- Stands a pair of tubes upright on the deck of a tray robot; one under each of two columns, 4,000 a year.
- Datum: deck top on the robot's axis, y outward to the column.
- Deck: four M6 threads, 88 × 50, centred at y = 140.
- Tubes: outer faces at x = ±65, inner faces toward the axis at y = 180. One column has tubes 20 × 40 deep, the other 40 × 20 deep.
- In each tube at y = 190: M6 threads at 30 and 80 mm height, 5 mm spring pins at 14 and 96.
- Load: at worst all of a 100 N push, 736 mm up: 73.6 N m, in any direction.
- Overhead: a basin, 78 mm up as far as y = 145, and 115 mm up at y = 178. A ring of 230 mm radius surrounds it.
- The tubes must stand square without adjustment.

One U-shaped channel holds both tubes of a column: its web sits on the deck and its cheeks clasp the outer faces. The inside width is therefore 130 mm. It is laser-cut and folded from 3 mm S235, then zinc plated.

Folding alone would not place the holes squarely. The pin holes are drilled afterwards, in a jig that sits on the web, so the pins set each tube square to the deck fore and aft. They are 82 mm apart. Sideways each tube lies flat on its cheek and leans with the fold: 1° would put it 13 mm out at 736 mm. Both folds must therefore be trued to 90° ± 0.25° before the drilling, which leaves 3 mm. When the column is pushed fore and aft, half the moment, 36.8 N m, loads each pin with 449 N, and 449/(5 × 3) = 30 MPa presses on the hole.

The cheeks are 106 mm high only around the tubes. Toward the robot's axis they slope down to 22 mm, which keeps them under the basin. All holes in the cheeks lie at y = 190, inside both tube depths, so the same foot serves either column.

The part in FreeCAD (millimetres):

```python
"""Column foot."""

import FreeCAD as App
import Part
from FreeCAD import Vector

CLEAR = {3: 3.4, 4: 4.5, 5: 5.5, 6: 6.6}  # ISO 273 clearance holes
DECK_Z, DECK_T = 198, 6
DECK_TOP = DECK_Z + DECK_T
TUBE_X = 65
FOOT_T, FOOT_Y0, FOOT_Y1, FOOT_H, FOOT_SCREWS, FOOT_SCREW_Y = 3, 100, 212, 106, (88, 50), 140
FOOT_BOLT_Y, FOOT_BOLT_Z = 190, (234, 284)
DOWEL_D = 5
DOWEL_Z = (218, 300)


def block(width, length, height, radius):
    """A box along y, centred on x = 0, with its two long lower edges rounded."""
    box = Part.makeBox(width, length, height, Vector(-width / 2, 0, 0))
    edges = [e for e in box.Edges
             if abs(e.CenterOfMass.z) < 1e-6 and abs(e.CenterOfMass.x) > width / 2 - 1e-6]
    return box.makeFillet(radius, edges)


def channel(width, height, thickness, length):
    """A U section, `width` outside, whose web lies on z = 0; bends have one thickness of radius."""
    outside = block(width, length, height, 2 * thickness)
    inside = block(width - 2 * thickness, length, height, thickness)
    return outside.cut(inside.translated(Vector(0, 0, thickness)))


FOOT_DRILLING = (CLEAR[6], FOOT_BOLT_Z), (DOWEL_D, DOWEL_Z)

knee = 22
foot = channel(2 * (TUBE_X + FOOT_T), FOOT_H, FOOT_T, FOOT_Y1 - FOOT_Y0)
foot = foot.translated(Vector(0, FOOT_Y0, 0))

outline = [(FOOT_Y0, 0), (FOOT_Y1, 0), (FOOT_Y1, FOOT_H), (FOOT_BOLT_Y - 12, FOOT_H), (FOOT_Y0, knee)]
points = [Vector(-2 * TUBE_X, y, z) for y, z in outline]
cheek = Part.Face(Part.makePolygon(points + points[:1])).extrude(Vector(4 * TUBE_X, 0, 0))
corners = [e for e in cheek.Edges if abs(e.CenterOfMass.x) < 1e-6 and e.CenterOfMass.z > 1e-6]
cheek = cheek.makeFillet(6, corners)
foot = foot.common(cheek)

holes = []
for d, heights in FOOT_DRILLING:
    for z in heights:
        start = Vector(-2 * TUBE_X, FOOT_BOLT_Y, z - DECK_TOP)
        holes.append(Part.makeCylinder(d / 2, 4 * TUBE_X, start, Vector(1, 0, 0)))
for x in (-FOOT_SCREWS[0] / 2, FOOT_SCREWS[0] / 2):
    for y in (-FOOT_SCREWS[1] / 2, FOOT_SCREWS[1] / 2):
        start = Vector(x, FOOT_SCREW_Y + y, -FOOT_T)
        holes.append(Part.makeCylinder(CLEAR[6] / 2, 3 * FOOT_T, start))
foot = foot.cut(holes)

result = foot.removeSplitter()
Part.show(result)
```
